- The job: strut between the hinge and the skid of a drone's folding landing leg. Distances run from its hinge end.
- Hinge axis: 22 mm beyond that end. Skid axis: at 549 mm.
- Hinge fitting: a socket of 25.2 mm bore over the first 40 mm, with an M3 cross bolt at 31 mm, in the plane of swing.
- Foot fitting: a socket of the same bore, 22 mm deep, with its floor at 535 mm and an M3 cross bolt at 524 mm, parallel to the hinge.
- A spring collar for 25 mm diameter sits at 142 mm and pulls with 20 N.
- Hard landing: 44 N m at the hinge, falling to nothing at the skid.
- An actuator lifts the leg on every flight, so the strut may weigh 140 g at most.
- Damp tropical air. 100 a year.

The sockets fix the outside at 25 mm and the length at 535 mm, so wall and material are what I can choose. Bending is worst where the strut leaves the hinge socket, 62 mm from the hinge: 44 × 509 / 571 = 39 N m.

Drawn 6061-T6 tube with a 1 mm wall has a section modulus of 435 mm³, which gives 90 MPa against a yield of about 240. It weighs 109 g. A 1.5 mm wall would weigh 160 g and break the limit.

The tube is sawn, cross-drilled in a jig and anodised against the damp. The jig matters because the two 3.4 mm holes stand at right angles, and they set the skid parallel to the hinge. The upper hole lies inside its socket, where the fitting shares the bending. Epoxy fills the 0.2 mm of play in both sockets, and the bolts back it up.

The model, in CadQuery:

```python
"""Leg tube."""

import cadquery as cq

CLEAR = {2.5: 2.9, 3: 3.4, 4: 4.5, 5: 5.5, 6.35: 6.8}
TUBE_D = 25
TUBE_WALL = 1
LEG_START = 22
KNUCKLE_BOLT = 53
TEE_START = 535
TEE_SOCKET = 22
TEE_BOLT = 546
LEG_TUBE_L = TEE_START + TEE_SOCKET - LEG_START

knuckle_hole = (
    cq.Workplane("XZ", origin=(0, 0, KNUCKLE_BOLT - LEG_START))
    .circle(CLEAR[3] / 2)
    .extrude(TUBE_D, both=True)
)
tee_hole = (
    cq.Workplane("YZ", origin=(0, 0, TEE_BOLT - LEG_START))
    .circle(CLEAR[3] / 2)
    .extrude(TUBE_D, both=True)
)

tube = (
    cq.Workplane("XY")
    .circle(TUBE_D / 2)
    .circle(TUBE_D / 2 - TUBE_WALL)
    .extrude(LEG_TUBE_L)
    .cut(knuckle_hole)
    .cut(tee_hole)
)

result = tube
```
